We need the plate that closes the output end of a tester's case around its terminal header. Measure from the plate's centre, which lies on the seam between the two case halves.

The case shows the plate through a window about 49 mm wide and 17 mm high. Behind the window's edge each half has a channel 2.1 mm wide, narrowing slightly with depth; together the channels leave room for a plate up to 52.6 x 20.8 mm.

The header is 15.4 mm wide and 7.25 mm high, centred sideways, with its middle 0.775 mm below the seam. It passes right through the plate. The assembler slips the plate over it before the board goes into the case, and the second case half then traps it. Plugging forces go into the circuit board and must not reach the plate. It is used indoors, beside bare high-voltage terminals. Yearly need: 10,000.

Nothing has to be fastened, because the case traps the plate on all sides. It can be a flat ABS moulding, which insulates and comes from a plain two-plate mould.

I make it 52 x 20.4 x 1.6 mm. That leaves 0.3 mm at each side and 0.2 mm above and below, and it overlaps the window by at least 1.1 mm even when pushed to one side, so no gap shows. The thickness leaves 0.5 mm of play in the channel's mouth for its narrowing.

The opening is 16 x 7.85 mm, 0.3 mm clear of the header on every side, so a push on the plug does not load the plate. It is closed all round, so the plate hangs on the header during assembly. Outline and opening have 1 degree of draft, and the plate's corners are rounded to 1 mm.

The model, in CadQuery:

```python
"""Output panel."""

import cadquery as cq

HALF = 15
DRAFT = 1
PANEL = (52, 20.4, 1.6)
PANEL_R = 1
BOARD_T = 1.6
BOARD_Z = 9
BOARD_TOP = BOARD_Z + BOARD_T
HEADER = (15.4, 9.2, 7.25)


def panel_blank():
    """An end panel, inner face on z = 0, y upward from the case's seam."""
    outline = cq.Sketch().rect(*PANEL[:2]).vertices().fillet(PANEL_R)
    return cq.Workplane("XY").placeSketch(outline).extrude(PANEL[2], taper=DRAFT)


opening = cq.Sketch().rect(HEADER[0] + 0.6, HEADER[2] + 0.6).vertices().fillet(0.8)
header = (
    cq.Workplane("XY", origin=(0, BOARD_TOP + HEADER[2] / 2 - HALF, 0))
    .placeSketch(opening)
    .extrude(PANEL[2], taper=DRAFT)
)

result = panel_blank().cut(header)
```
